Each side of a vehicle shows a glowing line that follows its covers. Design the piece that carries and spreads the light; one design must suit both sides.

Datum: vehicle centre at floor level, y along, z up. The covers' outline, from y = 0, z = 282, the same to both ends: 4 flat, R2400 5.1°, 4 flat, R64 77.9°, 8 flat, R200 7°, 32 flat, R200 5°, 42 flat, R250 7°, 4 flat, then R46. The line ends 500 mm along it.

The piece lies between a steel wall and a plastic pod, 12.3 mm apart, with 40 mm free inside the outline, but 31 mm at the lower ends, where the castors' mounts swing. The pod's rim stands 1.7 mm outside the outline. M4 screws pass at y/z = ±29.8/265.9, ±148.9/261.6, ±258.9/229.3, ±265.6/187.0 and ±257.7/68.8.

Light source: flexible LED strip, 8 wide, 2 thick, 5 W. Its 3 mm lead leaves inward, 190 mm along toward the vehicle's front. 400 a year, indoors.

The light must leave through the outer edge, evenly. Opal acrylic scatters it, and a laser leaves that edge polished. I cut an arch from 12 mm sheet, then rout a groove and drill the screw holes. Such sheet may be 0.6 mm over its size if extruded and 1.6 mm if cast, but the gap leaves only 0.3 mm: I measure each sheet, and mill what is over 12.2 mm down to that on the wall's side.

The arch is 30 mm deep: 4 mm proud of the covers, and 26 mm inside them, which takes in the screws. The pod's rim stands 1.7 mm proud too, so square from the side 2.3 mm of the line shows. An arch 2 mm proud would show only 0.3 mm, which is too little.

The groove opens toward the pod, 5 mm wide and 8.5 deep. The strip stands in it on edge, stuck to the inner wall, and shines outward through 8 mm of acrylic, which blurs the single LEDs.

A notch for the lead is cut at both ends, so the piece fits either side of the vehicle when turned round.

The ten holes are 5 mm for M4. Acrylic grows about 0.4 mm over half the length in 20 K, and the 0.5 mm of play allows it.

The part in build123d (millimetres):

```python
"""Light arch. Drawn flat: x is the vehicle's y, y is its z, and z = 0 is the face on the steel wall."""

import math
from build123d import *

BASE_TOP = 282
OUTLINE = [(4, 2400, 5.1), (4, 64, 77.9), (8, 200, 7), (32, 200, 5), (42, 250, 7), (4, 46, 78)]
TUCK = 30  # the line stops this much short of the outline's end, measured along it
ARCH_T, ARCH_PROUD, ARCH_IN, ARCH_HOLE = 12, 4, 26, 5  # the sheet may measure 12.2 at most; the pod's rim hides the first 1.7 of what stands proud
LED_GROOVE = (4, 9)
LED_DEEP = 8.5
LED_LEAD = 190
RIB_SCREW_IN = 16
STRETCHES = [part for flat, r, turn in OUTLINE for part in ((flat, 0), (r * math.radians(turn), 1 / r))]  # length, curvature
STATIONS = [sum(length for length, _ in STRETCHES[:k]) for k in range(len(STRETCHES) + 1)]
PANEL_SEAM = (STATIONS[4] + STATIONS[5]) / 2
PANEL_END = STATIONS[-1] - TUCK
HOOD_SCREWS, PANEL_SCREWS = (30, 150, PANEL_SEAM - 25), (PANEL_SEAM + 25, PANEL_END - 40)


def on_outline(run, inset=0):
    """The point that lies so far along the side outline and so far inside it, and the outline's slope there."""
    y, z, slope = 0, BASE_TOP, 0
    for length, curve in STRETCHES:
        step = max(min(run, length), 0)
        chord = 2 * math.sin(step * curve / 2) / curve if curve else step
        y, z = y + chord * math.cos(slope + step * curve / 2), z - chord * math.sin(slope + step * curve / 2)
        slope, run = slope + step * curve, run - length
    return y - inset * math.sin(slope), z - inset * math.cos(slope), slope


def spot(run, inset=0):
    return on_outline(run, inset)[:2]


def follow(start, end, inset):
    """Draws the side outline between two runs."""
    for a, b, (_, curve) in zip(STATIONS, STATIONS[1:], STRETCHES):
        a, b = max(a, start), min(b, end)
        if b - a > 1e-6 and curve:
            ThreePointArc(spot(a, inset), spot((a + b) / 2, inset), spot(b, inset))
        elif b - a > 1e-6:
            Line(spot(a, inset), spot(b, inset))


def band(start, end, outer, inner, both=False):
    """A band along the side outline, between two insets."""
    with BuildSketch() as sketch:
        with BuildLine():
            follow(start, end, outer)
            follow(start, end, inner)
            Line(spot(start, outer), spot(start, inner))
            Line(spot(end, outer), spot(end, inner))
        make_face()
        if both:
            mirror(about=Plane.YZ)
    return sketch.sketch


SIDE_SCREWS = [(side * y, z) for side in (-1, 1) for y, z in (spot(run, RIB_SCREW_IN) for run in HOOD_SCREWS + PANEL_SCREWS)]


def led_groove():
    """The strip's groove, with a notch at either side for its lead"""
    near, far = LED_GROOVE
    with BuildSketch() as sketch:
        add(band(0, PANEL_END - 5, near, far, both=True))
        add(band(LED_LEAD - 2, LED_LEAD + 2, far - 1, ARCH_IN + 4))
        mirror(about=Plane.YZ)
        fillet(sketch.vertices().sort_by(Axis.Y)[:4], 2)
    return sketch.sketch


with BuildPart() as arch:
    extrude(band(0, PANEL_END, -ARCH_PROUD, ARCH_IN, both=True), ARCH_T, dir=(0, 0, 1))
    extrude(Plane.XY.offset(ARCH_T) * led_groove(), LED_DEEP, dir=(0, 0, -1), mode=Mode.SUBTRACT)
    with Locations(*[(y, z, ARCH_T) for y, z in SIDE_SCREWS]):
        Hole(ARCH_HOLE / 2)

result = arch.part
```
